Three servo motors stick out of the back of a robot's elbow casing and need a cover against chips and knocks.

All sizes in mm; heights count from the elbow axis, depths backward from the casing's flat rear face.
- The casing is 208 wide and reaches a height of 205.
- The motors, 60 square, are centred at height 140, side by side at 0 and ±64.3. The middle one ends at depth 127, the others at 80. Their cables leave below.
- A drum round the elbow axis, 212 in diameter and 226 near one side, bulges through the face. A 3 mm sponge strip must seal against it.
- M6 threads: two at height 187, ±89 sideways, depth 0; two at height 17, ±86 sideways, depth 56.
- Outside, a stand-off for a hose screws in with M5 at height 100, 66 to the left. It pulls with up to 100 N.
- 1,500 a year.

The middle motor ends 127 mm behind the joint. A hood 150 mm deep with a 4 mm wall leaves 19 mm behind it, and about 4 mm beside the outer motors. A356 cast in sand suits this deep box at 1,500 a year. Its sides have 1° of draft, and the rim is milled flat.

The lower edge is cut out round the drum with a gap of 2 mm, which squeezes the 3 mm sponge strip by a third.

The screws sit in grooves along the hood's corners, so no head stands proud. The upper pair are M6 × 65, with their heads 52 mm behind the joint; the lower pair clamp 10 mm of metal at the threads beside the drum. Their seats inside the hood are cast 2 mm proud, at depth 54, and spot-faced from the open side, 18 mm across, down to depth 56.

Four millimetres is thin for an M5 thread that carries a hose, so a boss inside gives 7 mm. The upper rear edge is bevelled.

The part in FreeCAD (millimetres):

```python
"""Rear cover. The origin lies on the elbow axis, x points forward and z up; the casing's rear face is at x = -60."""

import math
import FreeCAD as App
import Part
from FreeCAD import Vector

X, Y, Z = Vector(1, 0, 0), Vector(0, 1, 0), Vector(0, 0, 1)


def polar(x, radius, angle, centre):
    return Vector(x, centre[0] + radius * math.cos(math.radians(angle)), centre[1] + radius * math.sin(math.radians(angle)))


CLEARANCE = 6.6  # ISO 273, M6
HEAD = 10  # ISO 4762, M6

DRAFT = 1.5
CASING_FACE = -116
CASING_W = 208
CASING_X = (-60, 57)
CASING_R = 14
BARREL_D = 212
BARREL_END = 108
COLLAR_D = 226
REAR_X, REAR_Z, REAR_BEVEL = -210, (-2, 202), 46
REAR_WALL = 4
REAR_GAP = 2
# Cap screws whose heads look along -x: the level where their threads begin, their spots (y, z) and the grip below the heads
REAR_TOP_BOLTS = (CASING_X[0], [(-89, 187), (89, 187)], 52)
REAR_LOW_BOLTS = (-116, [(-86, 17), (86, 17)], 10)
TIE_MOUNT_STUD = (66, 100)


def boss(d, start, end, across):
    """A round boss, d across at its end, with draft."""
    length = end - start
    return Part.makeCone(d / 2 + length * math.tan(math.radians(DRAFT)), d / 2, length, Vector(start, *across), X)


def link(x, a, ra, b, rb):
    """Two circles and their common tangents."""
    way = math.degrees(math.atan2(b[1] - a[1], b[0] - a[0]))
    side = math.degrees(math.acos((ra - rb) / math.dist(a, b)))
    a1, a2, a3 = polar(x, ra, way + side, a), polar(x, -ra, way, a), polar(x, ra, way - side, a)
    b1, b2, b3 = polar(x, rb, way - side, b), polar(x, rb, way, b), polar(x, rb, way + side, b)
    return Part.Wire([
        Part.Arc(a1, a2, a3).toShape(),
        Part.LineSegment(a3, b1).toShape(),
        Part.Arc(b1, b2, b3).toShape(),
        Part.LineSegment(b3, a1).toShape(),
    ])


def holes(spots, d, start, end):
    """Round holes along x."""
    return [Part.makeCylinder(d / 2, end - start, Vector(start, y, z), X) for y, z in spots]


def barrel(grow=0):
    half = CASING_W / 2
    shoulder = 6 - half + grow / 2
    profile = [(0, CASING_FACE), (COLLAR_D + 2 * grow, CASING_FACE), (COLLAR_D + 2 * grow, shoulder),
               (BARREL_D + 2 * grow, 10 - half + grow / 2), (BARREL_D + 2 * grow, BARREL_END), (0, BARREL_END)]
    points = [Vector(d / 2, y, 0) for d, y in profile]
    solid = Part.Face(Part.makePolygon(points + points[:1])).revolve(Vector(0, 0, 0), Y, 360)
    rim = [e for e in solid.Edges if isinstance(e.Curve, Part.Circle) and abs(e.CenterOfMass.y - shoulder) < 0.01]
    return solid.makeFillet(3 + grow, rim)


def rear_hood(wall):
    low, high = REAR_Z[0] + wall, REAR_Z[1] - wall
    half = CASING_W / 2 - wall
    start, end = CASING_X[0] + wall, REAR_X + wall
    taper = (start - end) * math.tan(math.radians(1))
    # drawn along +y, then turned to run along -x
    hood = Part.makeWedge(-half, -start, low, low + taper, -half + taper,
                          half, -end, high, high - taper, half - taper)
    hood = hood.rotated(Vector(0, 0, 0), Z, 90)
    rear_edges = [e for e in hood.Edges if abs(e.CenterOfMass.x - end) < 0.01]
    top = max(rear_edges, key=lambda e: e.CenterOfMass.z)
    hood = hood.makeChamfer(REAR_BEVEL - 0.6 * wall, [top])
    return hood.makeFillet(CASING_R + 2 - wall, [e for e in hood.Edges if e.CenterOfMass.x < CASING_X[0] - 1])


def screw_pockets(wall):
    """Grooves along the rear cover's corners, down to its screws."""
    pockets = []
    end = REAR_X - 5
    for (level, spots, grip), rise, inside in ((REAR_TOP_BOLTS, 20, 6), (REAR_LOW_BOLTS, -20, 2)):
        floor = level + inside if wall else level - grip - 1
        taper = (floor - end) * math.tan(math.radians(1))
        for y, z in spots:
            outer = (y + math.copysign(20, y), z + rise)
            pockets.append(Part.makeLoft([
                link(floor, (y, z), 7 + wall, outer, 9 + wall),
                link(end, (y, z), 7 + wall + taper, outer, 9 + wall + taper),
            ], True, True))
    return pockets


def rear_cover_skin():
    return rear_hood(0).cut(screw_pockets(0))


def rear_cover_room():
    room = rear_hood(REAR_WALL).cut(screw_pockets(REAR_WALL))
    room = room.cut(boss(12, REAR_X, REAR_X + 7, TIE_MOUNT_STUD))
    space = Part.makeBox(CASING_X[0] + 4 + 130, 230, 130 - (REAR_Z[0] - 4), Vector(-130, -115, REAR_Z[0] - 4))
    return room.fuse(barrel(REAR_GAP).common(space)).removeSplitter()


cover = rear_cover_skin().cut(rear_cover_room())

low_level, low_spots, low_grip = REAR_LOW_BOLTS
cover = cover.cut(holes(low_spots, 18, low_level, low_level + 14))
for level, spots, grip in (REAR_TOP_BOLTS, REAR_LOW_BOLTS):
    cover = cover.cut(holes(spots, CLEARANCE, level - grip - 1, level))
    cover = cover.cut(holes(spots, HEAD + 2, level - grip - 2, level - grip))
cover = cover.cut(holes([TIE_MOUNT_STUD], 5, REAR_X, REAR_X + 10))

result = cover.removeSplitter()
Part.show(result)
```
